A hydraulic cylinder closes two claws round a drill pipe through a crosshead and two short links, and this part is one of those links; 24 a year are wanted. Its two 25 mm pins are 90 mm apart and run in bought plain bushes, 28 mm outside and 25 mm long, while the plates on either side of it leave a 26.5 mm gap. The twin link lies alongside with its pins 48 mm away, both stay within about 1° of the cylinder's line, and the cylinder pulls with 79 kN at most, in salt air.

Half the cylinder's pull, about 40 kN, goes straight along each link, so a plain bar with two eyes is enough. The twin's pins are 48 mm away, which limits the eyes: at a radius of 22 mm, about 4 mm stays free between the links. That leaves 8 mm of wall on each side of the 28 mm bore. In 25.4 mm plate the net section is 16 x 25.4 = 406 mm², at 97 MPa, which S355 takes without heat treatment.

The same thickness fills the 26.5 mm gap with 1.1 mm of play in all. I leave the link unpainted, since 0.3 mm of paint on each face would use up over half of that; it needs an oily film at each service. It is plasma-cut as a slot shape, and the two bores are then machined for the pressed bushes.

The model, in FreeCAD:

```python
"""Claw link."""

import FreeCAD as App
import Part
from FreeCAD import Vector

T25 = 25.4
SIDES = (-1, 1)
CLAWS = {"link": 90, "eye": 22, "thick": T25, "link_bush": 28}


def under(thickness):
    """The sketch plane of a plate that lies evenly about z = 0."""
    return App.Placement(Vector(0, 0, -thickness / 2), App.Rotation())


def holes(diameter, spots):
    return [Part.Face(Part.Wire(Part.makeCircle(diameter / 2, Vector(x, y, 0)))) for x, y in spots]


toggle = CLAWS
x, r = toggle["link"] / 2, toggle["eye"]
shape = Part.Face(Part.Wire([
    Part.LineSegment(Vector(-x, -r, 0), Vector(x, -r, 0)).toShape(),
    Part.Arc(Vector(x, -r, 0), Vector(x + r, 0, 0), Vector(x, r, 0)).toShape(),
    Part.LineSegment(Vector(x, r, 0), Vector(-x, r, 0)).toShape(),
    Part.Arc(Vector(-x, r, 0), Vector(-x - r, 0, 0), Vector(-x, -r, 0)).toShape(),
]))

profile = shape.cut(holes(toggle["link_bush"], [(s * toggle["link"] / 2, 0) for s in SIDES])).Faces[0]
profile.Placement = under(toggle["thick"])
link = profile.extrude(Vector(0, 0, toggle["thick"]))

result = link
Part.show(result)
```
